Each arm of an eight-rotor camera aircraft ends in a 25 mm tube, and this part carries the motor on top of it. 2,400 are needed a year.

Datum: the motor's axis, with x along the tube.
- The tube's axis runs 15.5 mm below the part's underside, so its top is 3 mm below.
- Two tube clamps at x = ±21 each take M3 screws at y = ±15.5.
- Two upright posts below, 6 mm thick, take M3 screws at (0, ±23).
- The motor's flat base, 39 mm across, has four M3 threads on a 25 mm circle, at 45 degrees to x. Its screws come from below.
- The rotor pulls up with 20 N and twists with 0.4 N m.
- Every gram counts, since the part flies eight times over. Outdoors, dry.

All the interfaces lie in one plane, so a flat plate does the job. I cut it by laser from 1.52 mm 7075 sheet, which needs no tooling and leaves the outline free.

The plate is 52 mm along the tube and about 57 mm across. The outline comes to a rounded point at each post, which leaves 3.7 mm of metal outside the hole.

A cross-shaped window, 36 mm from end to end, passes between the four motor screws and leaves 2.1 mm beside each hole. It saves about 2.7 g (640 mm² × 1.52 mm × 2.8 mg/mm³), or 22 g an aircraft.

The narrowest section lies across the posts, with 14.5 mm of metal in all. Taking the whole thrust midway between the clamps, 20 N × 42 mm / 4 = 210 N mm, it sees 38 MPa against a yield of about 500. Button heads fit in the 3 mm above the tube.

The part in CadQuery (millimetres):

```python
"""Motor plate."""

import math
import cadquery as cq

SHEET = 1.52
HALF = 15.5  # from a tube's axis to a plate, and to a clamp screw
M3 = 3.4  # clearance hole
MOUNT_CLAMP, MOUNT_POST = 21, 23
MOTOR_PCD = 25


def polar(r, degrees):
    return r * math.cos(math.radians(degrees)), r * math.sin(math.radians(degrees))


def turned(point, degrees):
    (c, s), (x, y) = polar(1, degrees), point
    return x * c - y * s, x * s + y * c


def both_sides(points):
    """A closed outline from its half above the x axis."""
    return points + [(x, -y) for x, y in reversed(points) if y]


def rounded(corners, radius):
    """A polygon with round corners."""
    return cq.Sketch().polygon(corners + corners[:1]).vertices().fillet(radius)


MOUNT_POSTS = [(0, MOUNT_POST), (0, -MOUNT_POST)]


def mount_outline():
    end = MOUNT_CLAMP + 5
    return rounded(both_sides([(end, HALF + 4.5), (12, HALF + 4.5), (0, MOUNT_POST + 7), (-12, HALF + 4.5), (-end, HALF + 4.5)]), 4.5)


window = rounded([turned(p, a) for a in (0, 90, 180, 270) for p in ((MOUNT_CLAMP - 3, -6), (MOUNT_CLAMP - 3, 6), (4.5, 4.5))], 3)

result = (
    cq.Workplane("XY")
    .placeSketch(mount_outline())
    .extrude(SHEET)
    .cut(cq.Workplane("XY").placeSketch(window).extrude(SHEET))
    # Screw centres of clamps
    .rarray(2 * MOUNT_CLAMP, 2 * HALF, 2, 2)
    .circle(M3 / 2)
    .cutThruAll()
    .pushPoints(MOUNT_POSTS)
    .circle(M3 / 2)
    .cutThruAll()
    .polarArray(MOTOR_PCD / 2, 45, 360, 4)
    .circle(M3 / 2)
    .cutThruAll()
)
```
